Disc cases in a part-filled drawer fall over. This piece stands across the drawer and props them, two per drawer, 8,000 a year.

Datum: the drawer's midline, top of its mat.

- Inside width 403. Cases are 142 high and 125 wide, in three rows. Fingers must get at the face of a case that stands against this piece.
- Two long dividers cross it at ±67.3. They are steel, 1.05 thick with their coat and 112 high, slotted from below up to 70.
- Each has a springy finger with a barb 1 deep beside its slot. The barb's flat top is 6 up and its lead starts 2.5 up. It needs an edge to catch under, so that the grid lifts out in one piece.
- Leaning cases push with about 2 N at the middle of a row.
- Thickness takes room from the cases.

The outer ends are the weak point: each is a wing about 134 mm long, held only where the long divider crosses. The crossing slots therefore come down from the top only to 70 mm, and most of the 90 mm height stays whole at the root. Less the snap window, about 65 mm remains. In 0.91 mm steel, 2 N at 67 mm gives 15 MPa there.

The piece is flat, laser cut, deburred and powder coated. It is 401.8 mm wide, 0.6 mm short at each side.

Three scallops of 28.5 mm radius, one in the middle of each row, let fingers reach the case's face. Their shoulders are rounded to 6 mm.

The slots are 1.4 mm wide, which leaves room for both coats, and their mouths are rounded to guide the long dividers in. Under each slot a 2 x 4 mm window takes the barb. Its upper edge is 6.1 mm up, 0.1 mm above the barb.

The model, in FreeCAD:

```python
"""Cross divider."""

import FreeCAD as App
import Part
from FreeCAD import Vector

LIGHT = 0.91
TRAY_W = 403
DIVIDER_PLAY, DIVIDER_R = 0.6, 3
CROSS_H = 90
CROSSING_W, CROSSING_Z = 1.4, 70  # the slots meet high up, which leaves the cross divider's wings a deep root
BARB_Z = 6
BARB_PLAY = 0.1
BARB_WINDOW = (2, 4)  # in the cross divider
SCALLOP_R, SHOULDER_R = 28.5, 6
ROW = (TRAY_W + LIGHT) / 3


def upright_edges(shape):
    return [e for e in shape.Edges if abs(e.CenterOfMass.z) < 1e-3]


def top_edges(shape):
    return [e for e in upright_edges(shape) if abs(e.CenterOfMass.y - CROSS_H) < 1e-3]


def slot(x):
    r = CROSSING_W / 2
    top = CROSS_H + CROSSING_W
    a = Vector(x - r, CROSSING_Z, -LIGHT)
    b = Vector(x + r, CROSSING_Z, -LIGHT)
    c = Vector(x + r, top, -LIGHT)
    d = Vector(x - r, top, -LIGHT)
    wire = Part.Wire([
        Part.Arc(a, Vector(x, CROSSING_Z - r, -LIGHT), b).toShape(),
        Part.LineSegment(b, c).toShape(),
        Part.LineSegment(c, d).toShape(),
        Part.LineSegment(d, a).toShape(),
    ])
    return Part.Face(wire).extrude(Vector(0, 0, 2 * LIGHT))


scallops = [
    Part.makeCylinder(SCALLOP_R, 2 * LIGHT, Vector(x, CROSS_H, -LIGHT))
    for x in (-ROW, 0, ROW)
]
slots = [slot(x) for x in (-ROW / 2, ROW / 2)]
windows = [
    Part.makeBox(
        BARB_WINDOW[0],
        BARB_WINDOW[1],
        2 * LIGHT,
        Vector(x - BARB_WINDOW[0] / 2, BARB_Z + BARB_PLAY - BARB_WINDOW[1], -LIGHT),
    )
    for x in (-ROW / 2, ROW / 2)
]

width = TRAY_W - 2 * DIVIDER_PLAY
divider = Part.makeBox(width, CROSS_H, LIGHT, Vector(-width / 2, 0, -LIGHT / 2))
divider = divider.makeFillet(DIVIDER_R, upright_edges(divider))
divider = divider.cut(scallops)

shoulders = [e for e in top_edges(divider) if abs(e.CenterOfMass.x) < ROW + SCALLOP_R + 1]
divider = divider.makeFillet(SHOULDER_R, shoulders)
divider = divider.cut(slots)

mouths = [e for e in top_edges(divider) if abs(abs(e.CenterOfMass.x) - ROW / 2) < CROSSING_W]
divider = divider.makeFillet(DIVIDER_R, mouths)
divider = divider.cut(windows)

result = divider
Part.show(result)
```
